On top of a robot vacuum cleaner a clear ring lens lets infrared light from all round fall on a small mirror cone, and this part closes the ring from above, keeps daylight out and holds the cone on the axis. The lens's upper rim is 18.8 mm outside and 14 mm inside; the cone's flat back, 7.6 mm wide with a 2 mm hole 1.4 mm deep, has to sit 0.6 mm below that rim. It may add no more than 2 mm above the rim, and bears about 18 N when someone lays the robot on its back. Yearly need: 500,000.

It is a small opaque lid that also sets the mirror's place, so one moulding in black ABS does both jobs and takes glue well.

The disc is 19 mm wide, a hair over the lens, so its edge covers the joint, and 1.6 mm thick, which leaves some of the allowed height. Lying on its back, the robot presses the disc straight onto the lens's rim, so the glue carries none of the 18 N.

A spigot of 13.92 mm drops 0.6 mm into the lens: it centres the cap with 0.08 mm of room for glue, and its face puts the cone's back at the right depth. From it stands a 1.92 mm peg for the cone's hole. The peg is 1.2 mm long, 0.2 mm short of the hole's bottom, so the cone seats on its flat back and stands square. All steps lie on one axis, so the tool opens straight, with the gate at the rim.

The part in CadQuery (millimetres):

```python
"""Turret cap. z runs downward, from the cap's top face (0) into the lens, whose upper rim lies at z = 1.6."""

import cadquery as cq

GLUE_GAP = 0.08
TURRET_D = 19
CONE_Z = (2.2, 5.8)
CONE_PEG = 2

r, seat = TURRET_D / 2, CONE_Z[0]

result = (
    cq.Workplane("XY")
    .circle(r)
    .extrude(1.6)
    .union(cq.Workplane("XY").circle(7 - GLUE_GAP / 2).extrude(seat))
    .union(cq.Workplane("XY").circle((CONE_PEG - GLUE_GAP) / 2).extrude(seat + 1.2))
)
```
